- 1,800 a year, for the lock of a folding drone arm.
- Datum: middle of the joint. Two aluminium cheeks stand from 8.5 to 13.5 mm on each side, and each has a lengthwise slot 4.1 mm wide.
- The part lies across both slots and slides 8.5 mm along them.
- A spring of 0.6 mm wire hooks round its middle and pulls with 1.6 to 11.5 N.
- The arm's two wedges press on it from 5.5 to 8.3 mm on each side, with 510 N in all, when somebody leans on the arm.
- A pull knob goes on each end, held by an M2.5 screw that enters 6 mm. The knobs must not clamp the cheeks.
- Greased; dust and wet grass.

The pin works as a small beam: 255 N from each wedge, about 4.1 mm from the middle of its cheek, gives 1,045 N mm, and that moment is constant across the middle. The middle is also where the spring hooks on. A groove 1 mm wide keeps the wire centred, and its 3 mm floor has a section modulus of 2.65 mm³, so the stress is about 390 MPa. Quenched and tempered 42CrMo4 takes that with room to spare.

The diameter is 4 mm, for 0.1 mm of play in the slots. At 27.4 mm long, the pin stands 0.2 mm out of each cheek, so the knobs tighten against its ends and it still slides.

Both ends are tapped M2.5, 7.5 mm deep, for the 6 mm of screw. The pin is turned from bar, tapped from each end and zinc plated.

The model, in build123d:

```python
"""Latch pin."""

from build123d import *

THREAD = 2.5
BRACKET_W = 27
LATCH_D = 4
LATCH_L, PIN_TAPPED, PIN_CHAMFER = BRACKET_W + 0.4, 7.5, 0.25
HOOK_GROOVE_D, HOOK_GROOVE_W = 3, 1

with BuildPart() as pin:
    Cylinder(LATCH_D / 2, LATCH_L)
    chamfer(pin.edges().filter_by(GeomType.CIRCLE), PIN_CHAMFER)
    Cylinder(LATCH_D, HOOK_GROOVE_W, mode=Mode.SUBTRACT)
    Cylinder(HOOK_GROOVE_D / 2, HOOK_GROOVE_W)
    with Locations(Pos(0, 0, LATCH_L / 2), Rot(180, 0, 0) * Pos(0, 0, LATCH_L / 2)):
        Hole(THREAD / 2, PIN_TAPPED)

result = pin.part
```
